- Holds four AAA cells (10.5 × 44.5 mm) under a toy and carries its front roller.
- Datum: x rearward, y up from the floor, z from the middle. The axle is at x 4.
- Legs: inner faces at z ±23.5, with slots at x −17.65 to −12.85 and 21.35 to 27.15, y 21.1 to 23.1. Bosses for 2.3 mm screws face down at x 21, z ±18.6, y 37.45.
- The belly is at y 37 at its lowest and rises to y 45 at x 31.
- Roller: 10 mm across, 5 wide, on a 2 × 10 mm pin at x −43, y 5. A child may press 50 N on it.
- Door: 1.6 mm plate from below, two front tabs 5.6 wide at z ±13, M2.5 screw at x 35.5, opened many times.
- Spring contacts 0.3 mm thick stand at both ends of the cells; two have solder tags through the roof.
- 100,000 a year.

Four cells side by side take 42 mm, and the legs leave 47. The box is 46.4 mm wide with 1.6 mm walls, so 43.2 mm remain at the bay's mouth. It is an ABS injection moulding that opens downward, with one slide for the roller's pin.

Four lugs enter the legs' slots, and two screws from below, inside the bay, pull the box up to the legs' bosses. The box thus ties both legs together.

The roller hangs well ahead of the bay, so a push on it bends the fork's root. The cheeks therefore rise to the roof and stand on a 2 mm flange, 41 mm wide. Two 6 mm windows for the door's tabs part it from the front wall, so it spreads the pull over 29 mm of that wall. I estimate 2 mm of lift at 50 N, to be tested. At the pin the cheeks are 5.4 mm apart, 0.2 mm clear of the roller on each side.

T-shaped ribs hold the contacts' edges. The door's screw gets a boss for a brass insert, since a thread in plastic would wear out.

The model, in build123d:

```python
"""Battery box. Drawn about Z upward: the bay opens to the floor, and the roller's fork rises to its roof and stands on a flange across its front."""

import math
from build123d import *

DRAFT = 1  # degrees
SLOPE = math.tan(math.radians(DRAFT))
CORNER_R = 0.6  # where walls meet on the inside
SIDE = Rot(90, 0, 0)  # stands the side view up on the floor
CLEAR_D = 2.5
WELL_D = 5
SEAT = 1.6  # plastic under a screw's head
PIN_TIGHT_D = 1.97
BOX_X, BOX_Y, BOX_HALF, BOX_WALL = (-21.3, 32.3), (21.2, 35.6), 23.2, 1.6
BOX_LUGS = [(-17.5, -13), (21.5, 27)]
TIE_SCREW, TIE_Y = (21, 18.6), (37.5, 44.3)  # x and z of the screws that tie both legs to the box, and the height of their bosses
DOOR_T, DOOR_SCREW_X, DOOR_TAB_Z = 1.6, 35.5, 13
DOOR_SCREW_D = 2.5
RETAINER = (2, 5, 0.5)  # the screw is turned through this washer once, and then stays in the door
INSERT_D, INSERT_KNURL_D, INSERT_L, INSERT_SUNK = DOOR_SCREW_D + 1, 3.9, 4, 0.7
CELL_PITCH = 10.7
ROLLER = (-43, 5)
ROLLER_W = 5
FORK = [(-20.5, 35.4), (-22, 35.4), (-46.3, 6.2), (-46.2, 3.6), (-44.3, 1.7), (-41.7, 1.7), (-29, 16.4), (-21.4, 22.8), (-20.5, 22.8)]  # its cheeks rise to the box's roof
FLANGE, FLANGE_Y = [(-20.8, 20.6), (-24.6, 20.6), (-31.6, 4)], (22.8, 24.8)  # x and z: it spreads the fork's pull to the box's sides
FORK_SLOT = [(-20, FLANGE_Y[0]), (-30.2, FLANGE_Y[0]), (-39.7, 11.4), (-50, 11.4), (-50, -1), (-20, -1)]


def inset(points, by):
    """The outline moved inward."""
    turn = math.copysign(1, sum(a[0] * b[1] - a[1] * b[0] for a, b in zip(points, [*points[1:], points[0]])))
    out = []
    for a, b, c in zip([points[-1], *points[:-1]], points, [*points[1:], points[0]]):
        u, v = (Vector(b) - Vector(a)).normalized(), (Vector(c) - Vector(b)).normalized()
        out.append(tuple(Vector(b) + Vector(-u.Y - v.Y, u.X + v.X) * (turn * by / (1 + u.dot(v))))[:2])
    return out


def outline(points, z=0.0, corners=None):
    """A closed wire at height z: a polygon, or splines from corner to corner (by their numbers; none: one smooth curve)."""
    at = [Vector(x, y, z) for x, y in points]
    if corners is None:
        return Wire.make_polygon(at)
    if not corners:
        return Wire([Edge.make_spline(at, periodic=True, parameters=list(range(len(at) + 1)))])
    runs = [(at + at)[a:b + 1] for a, b in zip(corners, [*corners[1:], corners[0] + len(at)])]
    return Wire([Edge.make_line(*run) if len(run) == 2 else Edge.make_spline(run, parameters=list(range(len(run)))) for run in runs])


def prism(points, z0, z1, slope=SLOPE, corners=None):
    """The outline at z0, drawn to z1 with draft."""
    return Solid.make_loft([outline(points, z0, corners), outline(inset(points, slope * abs(z1 - z0)), z1, corners)], ruled=True)


def block(x0, x1, y0, y1, z0, z1, slope=SLOPE):
    """A box that narrows from z0 to z1."""
    if not slope:
        return Solid.make_box(abs(x1 - x0), abs(y1 - y0), abs(z1 - z0), Plane((min(x0, x1), min(y0, y1), min(z0, z1))))
    return prism([(x0, y0), (x1, y0), (x1, y1), (x0, y1)], z0, z1, slope)


def post(at, d, z0, z1, slope=SLOPE):
    """A boss or a core pin, d across at z0, that narrows toward z1."""
    base, length = Plane((*at, z0), x_dir=(0.6, 0.8, 0), z_dir=(0, 0, z1 - z0)), abs(z1 - z0)
    return Solid.make_cone(d / 2, d / 2 - slope * length, length, base) if slope else Solid.make_cylinder(d / 2, length, base)


def rod(at, d, z0, z1):
    return post(at, d, z0, z1, 0)


def level_edges(shape, z):
    """The edges that lie level at height z."""
    return [edge for edge in shape.edges() if all(abs((edge @ t).Z - z) < 1e-4 for t in (0, 0.4, 1))]


def cell_z(k):
    return (k - 1.5) * CELL_PITCH


def staple_windows():
    """The flange is open over the staples for the door's tabs."""
    return [block(BOX_X[0] - 2, BOX_X[0] + 1, z - 3, z + 3, BOX_Y[0], BOX_Y[1], 0) for z in (-DOOR_TAB_Z, DOOR_TAB_Z)]


(x0, x1), (y0, y1), w, t = BOX_X, BOX_Y, BOX_HALF, BOX_WALL
door, inner, cheek, ties = y0 + DOOR_T, w - t, ROLLER_W / 2 + 0.2, [(TIE_SCREW[0], s * TIE_SCREW[1]) for s in (-1, 1)]
wide = cheek + 2.1
with BuildPart() as slot:
    add(block(-52, 0, -cheek - 0.1, cheek + 0.1, 0, 40) & SIDE * prism(FORK_SLOT, -10, 10, 0))
    fillet([edge for edge in slot.edges() if abs(edge.center().Y) > 1 and edge.center().Z > FORK_SLOT[2][1] - 0.1 and edge.center().X < FORK_SLOT[1][0]], CORNER_R)
with BuildPart() as fork:
    add(SIDE * prism(FORK, -10, 10, 0))
    add(block(-50, 0, -wide, wide, FLANGE_Y[0] + 1, 0) + block(-50, 0, -wide, wide, FLANGE_Y[0] + 1, 40), mode=Mode.INTERSECT)
    add(prism([*FLANGE, *[(x, -z) for x, z in FLANGE[::-1]]], *FLANGE_Y))
    add([slot.part, block(-40, 0, -cheek, cheek, FLANGE_Y[1], 40, -SLOPE)], mode=Mode.SUBTRACT)
    add([SIDE * rod(ROLLER, PIN_TIGHT_D, -10, 10), *staple_windows()], mode=Mode.SUBTRACT)
with BuildPart() as bay:
    add(block(x0 + t, x1 - t, -inner, inner, y0 - 2, y1 - t))
    add([block(x0 + 8, x1 - 8, k * CELL_PITCH - 0.6, k * CELL_PITCH + 0.6, y1 - 1, y1 - t - 3.3) for k in (-1, 0, 1)], mode=Mode.SUBTRACT)  # between the cells
    fillet([edge for edge in level_edges(bay.part, y1 - t) if x0 + 4 < edge.center().X < x1 - 4], CORNER_R)  # the contacts stand in the corners at both ends
with BuildPart() as box:
    add(block(x0, x1, -w, w, y0, y1))
    add([block(a, b, -w - 1.9, w + 1.9, y0, y0 + 1.8, 0) for a, b in BOX_LUGS])
    add([post((DOOR_SCREW_X, 0), 2 * INSERT_KNURL_D, door, door + 7.2), block(x1 - 1, DOOR_SCREW_X, -2, 2, door, door + 6.8)])
    add([post(at, WELL_D + 2.6, y1 - 0.5, TIE_Y[0]) for at in ties])
    add(block(x1 - t - 0.05, x1 - 0.3, 0.3 - w, w - 0.3, y1 - 0.5, TIE_Y[1]))  # keeps fingers off the tags and their leads
    fillet([edge for edge in level_edges(box.part, y1) if x1 - t - 0.2 < edge.center().X < x1 - t + 0.2 and edge.length > w], CORNER_R)
    add([bay.part, block(x0 - 1, x1 + 1, -inner, inner, y0 - 1, door, 0)], mode=Mode.SUBTRACT)  # with the door's rebate
    for z in (-DOOR_TAB_Z, DOOR_TAB_Z):  # staples for the door's tabs
        add([block(x0 - 2, x0 - 0.1, z - 4.5, z + 4.5, y0 - 1.4, y0, 0),
             *[block(x0 - 2, x0 + 0.7, z + s * 3, z + s * 4.5, y0 - 1.4, door + 1.5, 0) for s in (-1, 1)]])
    for x, way, stems in ((x0 + t, 1, (-2, 0, 2)), (x1 - t, -1, (-2, -1, 1, 2))):  # T ribs hold the contacts' edges
        for k in stems:
            y = k * CELL_PITCH
            add(block(x - way, x + way * 1.4, max(y - 0.55, -inner - 0.5), min(y + 0.55, inner + 0.5), door + 0.2, y1 - 1, -SLOPE))
            add(block(x + way * 0.85, x + way * 1.75, max(y - 1.6, -inner - 0.5), min(y + 1.6, inner + 0.5), door + 0.2, y1 - 1, -SLOPE))
    add([block(x1 - t - 1.1, x1 - t - 0.2, cell_z(k) - 1.8, cell_z(k) + 1.8, y1 - 3, 50, 0) for k in (0, 3)], mode=Mode.SUBTRACT)  # for the terminals' tags
    add([rod((DOOR_SCREW_X, 0), d, door, door + depth)
         for d, depth in ((RETAINER[1] + 0.3, INSERT_SUNK), (INSERT_D - 0.04, INSERT_SUNK + INSERT_L), (DOOR_SCREW_D + 0.4, INSERT_SUNK + INSERT_L + 1))], mode=Mode.SUBTRACT)
    add([hole for at in ties for hole in (post(at, WELL_D, y1 - t - 0.1, TIE_Y[0] - SEAT), rod(at, CLEAR_D, y1 - t, 40))], mode=Mode.SUBTRACT)
    add(fork.part)
    along = [edge for z in FLANGE_Y for edge in level_edges(box.part, z) if abs((edge % 0).X) > 0.99]
    upright = [edge for edge in box.edges() if abs((edge % 0).Z) > 0.99]
    fillet([edge for edge in along + upright if edge.length > 9 and edge.center().X < x0 + 0.4 and abs(edge.center().Y) < wide + 0.1], CORNER_R)  # the cheeks' roots

result = box.part
```
